A brushless motor with six poles needs a stator core 150 mm long that carries the winding and the alternating field at 150 Hz. The core is gripped in an aluminium body bored to 100 mm, which runs warm and must not let it turn under 20 N m; a 4 mm pin through the body's wall may reach in to a radius of 48 mm. Inside turns a rotor 54.6 mm across. Cores are needed for 1,200 motors a year.

A field alternating at 150 Hz heats solid iron, so the core is a stack of 300 sheets of M400-50A, 0.5 mm each. At 360,000 sheets a year, a stamping tool pays. The strip comes coated with varnish that bonds the stack when baked.

The 56 mm bore leaves an air gap of 0.7 mm. Eighteen slots give three teeth to a pole. Each slot widens from 4.8 to 9.4 mm, so the teeth between stay 5.5 to 5.7 mm wide and carry the field evenly. A 2 mm opening lets the wire in. About 7 mm of ring remains behind the slots.

The outside is 100.1 mm, 0.1 over the body's bore, so the warmed body shrinks tight on it. Since aluminium eases its grip as it warms, a notch 4.1 mm wide takes the pin. It lies behind a tooth, whose root gives the field some room. Even so, only 5 mm of iron remains between the notch and the slots on either side, against about 7 mm in the rest of the ring, so the field crowds there for some 4 mm of its way.

The model, in CadQuery:

```python
"""Stator lamination."""

import cadquery as cq

STATOR_PIN = (4, 6)
STATOR_D = 100
STATOR_BORE = 56
SLOTS = 18
STATOR_FIT = 0.1
LAMINATION_T = 0.5
SLOT_OPENING = 2
SLOT_MOUTH = (29.5, 2.4)
SLOT_BACK = (43, 4.7)
STATOR_NOTCH = (STATOR_PIN[0] + 0.1, 48)


def slot_outline():
    """One stator slot, along +x."""
    (inner, narrow), (outer, wide) = SLOT_MOUTH, SLOT_BACK
    return [(inner, -narrow), (outer, -wide), (outer, wide), (inner, narrow)]


def slot_cutter():
    """A slot with the opening through which it is wound."""
    opening = cq.Workplane("XY").center(STATOR_BORE / 2, 0).rect(4, SLOT_OPENING).extrude(LAMINATION_T)
    return cq.Workplane("XY").polyline(slot_outline()).close().extrude(LAMINATION_T).union(opening)


def notch_cutter():
    """In the stack these notches form a groove, behind a tooth, for the pin that clocks the body and backs up its grip."""
    depth = STATOR_D / 2 + 1.3 - STATOR_NOTCH[1]
    return (
        cq.Workplane("XY")
        .center(0, -STATOR_NOTCH[1] - depth / 2)
        .rect(STATOR_NOTCH[0], depth)
        .extrude(LAMINATION_T)
        .edges("|Z")
        .fillet(0.5)
    )


part = (
    cq.Workplane("XY")
    .circle((STATOR_D + STATOR_FIT) / 2)
    .circle(STATOR_BORE / 2)
    .extrude(LAMINATION_T)
)
slot = slot_cutter()
for i in range(SLOTS):
    part = part.cut(slot.rotate((0, 0, 0), (0, 0, 1), i * 360 / SLOTS))

result = part.cut(notch_cutter())
```
